This lid closes an oil-filled gear case at a robot's shoulder and carries the outer bearings and the motor; one piece must fit left and right, 600 a year. From the main axis and outward from the joint, it meets a rim like a taut belt round circles (x, y, radius) (0, 0, 192), (325, ±86, 36) and (379, ±42, 31), with 17 M8 threads just inside it and 10 mm dowels at (-52, ±171); a 125 mm bearing ring at 18 to 47 mm, its cage reaching 53 mm, under a cap with a 112 mm spigot, a 166 mm rim and three M6 button screws round it; a 56 mm countershaft sleeve at (171, 0.3), 16 to 35 mm; and a motor at x = 303, face at 40 mm, pilot 110 mm, four M10 on 180 mm, which must slide 0.5 mm. A 248 mm wheel round the countershaft reaches 13 mm, an 8 mm rod ending at 37 mm must be turned from outside, and the bearings bring 5 and 7 kN, or 1.7 times as much at a crawl with the arm's balancer off.

Bearings and motor must keep their distances under load, so the lid is ductile iron, sand-cast round a core and bored from both sides. It is symmetrical about the line from hub to motor, apart from the sleeve's small offset and one dowel slot, so it serves either side.

- The inner floor lies at 15 mm, 2 mm clear of the wheel, and is 10 mm thick.
- A shallow cone rises over the main bearing to the cap's seat at 55 mm, which leaves room for the cage. The cap's three M6 screws stand on a 186 mm circle, so their 10.5 mm heads end nearly 5 mm short of its rim and alone would hold nothing. Each therefore needs a 25 mm washer, which laps the rim by 2.5 mm. Its spot face is 27 mm wide, so that no raw edge of the cast boss tilts it. The model shows the lid alone and lacks these washers, so they must still go on the parts list with the screws.
- The countershaft's boss is tied to the motor pad by a web. An M12 thread behind the sleeve reaches the rod and takes its lock screw; a 55 mm cap hides it.
- The motor's pilot bore is 111 mm, which gives the slide. Two of its four M10 holes end over the side wall, but the two toward the hub end over the inner floor, with 25 mm of iron under the motor's face. Threads 19 mm deep would bring their drill points within 0.5 mm of the oil, and a sand casting's scatter of 1 to 1.5 mm would open some. An M10 × 30 screw reaches only 16 mm in through the motor's 14 mm flange, so the threads are 17 mm deep: with 3 mm of run-out and a point of 2.55 mm that makes 22.55 mm, and leaves 2.45 mm of iron.
- One dowel hole is round, the other a slot 10.05 mm wide that points at it. Over 342 mm two round holes could jam.
- Two M20 × 1.5 holes serve for filling and venting.

The model, in FreeCAD:

```python
"""Gear cover. The origin lies on the main axis; z runs outward, with the joint at z = 222, and x runs toward the motor."""

import math
import FreeCAD as App
import Part
from FreeCAD import Vector

PITCH = {3: 0.5, 4: 0.7, 5: 0.8, 6: 1, 8: 1.25, 10: 1.5, 12: 1.75, 16: 2, 20: 2.5}
FINE = 1.5
CLEAR = {3: 3.4, 4: 4.5, 5: 5.5, 6: 6.6, 8: 9, 10: 11, 12: 13.5, 16: 17.5, 20: 24}
STOCK = 2.5
PRESS = 0.03
SLOT_PLAY, SLOT_TRAVEL = 0.05, 0.5  # a dowel's slot is so much wider than the dowel, and lets it stand so far off either way
SET_IN = 0.15
ECCENTRIC = 0.3
SLEEVE_BACK = 4


def interference(d):
    return PRESS if d <= 30 else 0.05 if d <= 100 else 0.07


def bore_for(d):
    """The bore that a ring of that diameter is pressed into."""
    return d - interference(d)


def polar(r, angle, about=(0, 0)):
    return about[0] + r * math.cos(math.radians(angle)), about[1] + r * math.sin(math.radians(angle))


def ring(pcd, count, first=0, about=(0, 0)):
    return [polar(pcd / 2, first + 360 * k / count, about) for k in range(count)]


def paired(*points):
    """The points, and their mirror images in the x axis."""
    return [*points, *((x, -y) for x, y in points if y)]


def disc(d, at=(0, 0)):
    return [(*at, d / 2)]


def rounded(*corners):
    """The circles that round a polygon's corners (x, y, radius), anticlockwise; a hollow corner gives a negative radius."""
    if sum(a[0] * b[1] - b[0] * a[1] for a, b in zip(corners, corners[1:] + corners[:1])) < 0:
        corners = corners[::-1]
    circles = []
    for before, (x, y, r), after in zip(corners[-1:] + corners[:-1], corners, corners[1:] + corners[:1]):
        a, b = math.atan2(y - before[1], x - before[0]), math.atan2(after[1] - y, after[0] - x)
        bend = (b - a + math.pi) % math.tau - math.pi
        r = math.copysign(r, bend)
        circles.append((*polar(r / math.cos(bend / 2), math.degrees(a + bend / 2) + 90, (x, y)), r))
    return circles


def oblong(x0, x1, y0, y1, r):
    return rounded((x0, y0, r), (x1, y0, r), (x1, y1, r), (x0, y1, r))


def octagon(half, corner, r, about=(0, 0)):
    """A square with its corners cut off."""
    return rounded(*((*polar(s * (half - corner), a + 90, polar(half, a, about)), r) for a in range(0, 360, 90) for s in (-1, 1)))


def belt(circles, grow=0):
    """The arcs (centre, radius, first angle, sweep) of an outline laid anticlockwise round circles (x, y, r), and moved outward by grow."""
    normals = [math.degrees(math.atan2(b[1] - a[1], b[0] - a[0]) - math.acos((a[2] - b[2]) / math.dist(a[:2], b[:2]))) for a, b in zip(circles, circles[1:] + circles[:1])]
    arcs = []
    for (x, y, r), first, last in zip(circles, normals[-1:] + normals[:-1], normals):
        sweep = (last - first) % 360 - 360 * (r < 0)
        arcs.append(((x, y), r + grow, first, sweep))
    return arcs


def outline(circles, grow=0, z=0):
    """The wire of such an outline at level z."""
    arcs = belt(circles, grow)
    edges = []
    for (centre, r, first, sweep), (onward, radius, angle, _) in zip(arcs, arcs[1:] + arcs[:1]):
        if r:
            edges.append(Part.Arc(*(Vector(*polar(r, first + sweep * f, centre), z) for f in (0, 0.5, 1))).toShape())
        edges.append(Part.LineSegment(Vector(*polar(r, first + sweep, centre), z), Vector(*polar(radius, angle, onward), z)).toShape())
    return Part.Wire(edges)


def rod(d, z0, z1, at=(0, 0)):
    return Part.makeCylinder(d / 2, abs(z1 - z0), Vector(*at, min(z0, z1)))


def cone(d0, z0, d1, z1, at=(0, 0)):
    return Part.makeCone(d0 / 2, d1 / 2, z1 - z0, Vector(*at, z0))


def slab(circles, z0, z1, draft=0, edge=0, grow=0):
    """An outline extruded from level z0 to z1, leaning inward by draft, with the edge at z1 rounded."""
    base = outline(circles, grow, z0)
    if draft:
        lean = abs(z1 - z0) * math.tan(math.radians(draft))
        solid = Part.makeLoft([base, outline(circles, grow - lean, z1)], True, True)
    else:
        solid = Part.Face(base).extrude(Vector(0, 0, z1 - z0))
    if edge:
        solid = solid.makeFillet(edge, [e for e in solid.Edges if abs(e.CenterOfMass.z - z1) < 0.01])
    return solid


def spun(*corners, at=(0, 0)):
    """A section of corners (radius, level, fillet) revolved about the z axis, and moved to the point."""
    section = Part.Face(outline(rounded(*[(*c, 0)[:3] for c in corners])))
    section = section.rotated(Vector(0, 0, 0), Vector(1, 0, 0), 90)
    return section.revolve(Vector(0, 0, 0), Vector(0, 0, 1), 360).translated(Vector(*at, 0))


def tap_drill(kind, d, top, floor):
    """Diameter and floor of the hole that is drilled for a thread or a reamer."""
    way = math.copysign(1, floor - top)
    if kind == "ream":
        return d - (0.3 if d <= 13 else 0.5), floor + 0.1 * way
    pitch = FINE if kind == "fine" else PITCH[d]
    return round(d - pitch + 0.01, 1), floor + way * 2 * pitch


def facing(circles, top, floor, close=False):
    """What a facing takes away; close: walls stand by it."""
    way = math.copysign(1, floor - top)
    return slab(circles, top - way, floor, grow=0 if close else 2)


def seat(at, d, top, floor, lead=0.8):
    """What a seat takes away; lead: its chamfer."""
    r, way = d / 2, math.copysign(1, floor - top)
    mouth = [(r + lead, top - way), (r + lead, top), (r, top + way * lead)] if lead else [(r, top - way * 0.5)]
    return spun((0, mouth[0][1]), *mouth, (r, floor), (0, floor), at=at)


def hole(at, kind, d, top, floor):
    """What a hole takes away; kind: drill, flat, ream, tap or fine (pitch 1.5)."""
    way = math.copysign(1, floor - top)
    if kind == "flat":
        return rod(d, top, floor, at)
    if kind == "drill":
        wall = [(d / 2, top)]
    else:
        wide, end = d, floor
        d, floor = tap_drill(kind, d, top, floor)
        wall = [(wide / 2, top), (wide / 2, end), (d / 2, end)]
    return spun((0, top), *wall, (d / 2, floor), (0, floor + way * 0.3 * d), at=at)


def holes(points, kind, d, top, floor):
    return [hole(at, kind, d, top, floor) for at in points]


def dowel_slot(pair, d, top, floor):
    """The slot for the first of two dowels. It points at the second one's round hole, so it clocks the piece and takes up the scatter of their distance."""
    (x, y), (u, v) = pair
    angle = math.degrees(math.atan2(v - y, u - x))
    return facing([(*polar(s * SLOT_TRAVEL, angle, (x, y)), (d + SLOT_PLAY) / 2) for s in (-1, 1)], top, floor, True)


O = (0, 0)
LAY_CAP = (55, 6)  # diameter and thickness
OUTPUT_TEETH, SECOND_TEETH = (3, 101), (3, 13)  # module and teeth
FIRST_TEETH, PINION_TEETH = (1.5, 164), (1.5, 12)


def centres(a, b, set_in=SET_IN):
    return a[0] * (a[1] + b[1]) / 2 - set_in


LAY = (centres(OUTPUT_TEETH, SECOND_TEETH), 0)
MOTOR = (LAY[0] + centres(FIRST_TEETH, PINION_TEETH), 0)
LAY_SLEEVE_OUTSIDE, LAY_SLEEVE_SCREW, LAY_SEAT = 56, 12, (LAY[0], ECCENTRIC)  # the sleeves are drawn in the middle of their range
CASE_JOINT = 222
COVER_FLOOR = 237
COVER_FLAT = 247
MOTOR_FACE = 262
CAP_SEAT = 277
OUTER_RACE = 240
LAY_END = 253
OUTER_POCKET = LAY_END + SLEEVE_BACK
MAIN_PILOT = 110
MAIN_SERVO_PCD = 180
MAIN_PILOT_BORE = MAIN_PILOT + 1
PEAR = [(0, 0, 192), (325, -86, 36), (379, -42, 31), (379, 42, 31), (325, 86, 36)]
PEAR_SCREWS = paired(*(polar(179, 180 - 27.7 * k) for k in (1, 2, 3)), (-179, 0), (67, 168), (153, 149), (239, 129), (325, 109), (400, 45))
PEAR_DOWELS, OIL_PLUGS, CAP_SCREWS = paired(polar(179, 107)), paired((-39, 127)), ring(186, 3, 60)  # the cap's screws hold its rim by 25 mm washers
MOTOR_PAD = octagon(83, 17, 12, MOTOR)
MOTOR_SCREWS = ring(MAIN_SERVO_PCD, 4, 45, MOTOR)
CAP_D, COVER_SEAT, PLUG_SEAT, RECESS_D = 166, 240, 264, 30
LAY_BOSS, LAY_BOSS_TOP = [(*LAY, 39), (210, -50, 6), (210, 50, 6)], 272  # it flares toward the motor's pad, and its cap hides the set screw
LAY_CAP_SEAT = LAY_BOSS_TOP - LAY_CAP[1]
COVER_CUTS = [facing(PEAR, CASE_JOINT - 3, CASE_JOINT), seat(O, bore_for(125), COVER_FLOOR, OUTER_RACE + 29), seat(LAY_SEAT, LAY_SLEEVE_OUTSIDE, COVER_FLOOR, OUTER_POCKET),
              seat(LAY, LAY_CAP[0], LAY_BOSS_TOP, LAY_CAP_SEAT),
              facing(MOTOR_PAD, MOTOR_FACE + 3, MOTOR_FACE, True), seat(MOTOR, MAIN_PILOT_BORE, MOTOR_FACE, COVER_FLOOR - 1),
              seat(O, CAP_D + 1, CAP_SEAT + 4, CAP_SEAT, 0), seat(O, 112, CAP_SEAT, OUTER_RACE + 28)]
DOWEL_MATES = [min(PEAR_SCREWS, key=lambda at: math.dist(at, dowel)) for dowel in PEAR_DOWELS]  # each dowel shares an oblong recess with the screw beside it
COVER_RECESSES = (holes([at for at in PEAR_SCREWS if at not in DOWEL_MATES], "flat", RECESS_D, COVER_FLAT + 3, COVER_SEAT)
                  + [facing(disc(RECESS_D, dowel) + disc(RECESS_D, at), COVER_FLAT + 3, COVER_SEAT, True) for dowel, at in zip(PEAR_DOWELS, DOWEL_MATES)])
COVER_SLOT = dowel_slot(PEAR_DOWELS, 10, CASE_JOINT, COVER_SEAT + 0.5)
COVER_HOLES = (holes(PEAR_DOWELS[1:], "ream", 10, COVER_SEAT, CASE_JOINT - 2) + holes(MOTOR_SCREWS, "tap", 10, MOTOR_FACE, MOTOR_FACE - 17)  # no deeper, as the oil lies below
               + holes(CAP_SCREWS, "flat", 27, CAP_SEAT + 8, CAP_SEAT + 4) + holes(CAP_SCREWS, "tap", 6, CAP_SEAT + 4, CAP_SEAT - 9)
               + holes(OIL_PLUGS, "flat", 30, PLUG_SEAT + 4, PLUG_SEAT) + holes(OIL_PLUGS, "fine", 20, PLUG_SEAT, COVER_FLOOR - 4)
               + [hole(LAY_SEAT, "tap", LAY_SLEEVE_SCREW, LAY_CAP_SEAT, OUTER_POCKET - 4)])
COVER_FIXINGS = holes(PEAR_SCREWS, "drill", CLEAR[8], CASE_JOINT - 3, COVER_FLAT + 4)


def cast_piece(casting, *tables):
    """A casting with its machined faces, seats and holes."""
    part = casting
    for table in tables:
        part = part.cut(table).removeSplitter()
    return part


def cover_casting():
    low = CASE_JOINT - STOCK
    part = slab(PEAR, low, COVER_FLAT, draft=2, edge=7)
    part = part.fuse(spun((0, COVER_FLAT - 1), (176, COVER_FLAT - 1), (92, 272, 20), (88, CAP_SEAT + 3, 2), (0, CAP_SEAT + 3)))
    part = part.fuse(slab(MOTOR_PAD, COVER_FLAT - 2, MOTOR_FACE + STOCK, draft=3, grow=-0.5))
    part = part.multiFuse([slab(LAY_BOSS, COVER_FLAT - 2, LAY_BOSS_TOP, draft=5, edge=3), slab(oblong(200, 230, -46, 46, 3), COVER_FLAT - 2, MOTOR_FACE - 1, draft=3)])  # a web ties the boss to the pad
    part = part.multiFuse([cone(40, COVER_FLAT, 34, PLUG_SEAT + 2, at=at) for at in OIL_PLUGS])
    part = part.multiFuse([cone(27, 262, 21, CAP_SEAT + 6, at=at) for at in CAP_SCREWS]).removeSplitter()
    part = part.cut(slab(PEAR, low - 1, COVER_FLOOR, draft=3, edge=6, grow=-24))
    part = part.cut(spun((80, COVER_FLOOR - 1), (82, 258, 5), (112, 251, 5), (114, COVER_FLOOR - 1)))  # lightens the cone
    part = part.cut([cone(105, COVER_FLOOR - 1, 103, CAP_SEAT + 4), cone(103, COVER_FLOOR - 1, 101, MOTOR_FACE + 4, at=MOTOR)])
    return part.removeSplitter()


def make_gear_cover():
    return cast_piece(cover_casting(), COVER_CUTS, COVER_FIXINGS, COVER_RECESSES, COVER_HOLES, [COVER_SLOT])


result = make_gear_cover()
Part.show(result)
```
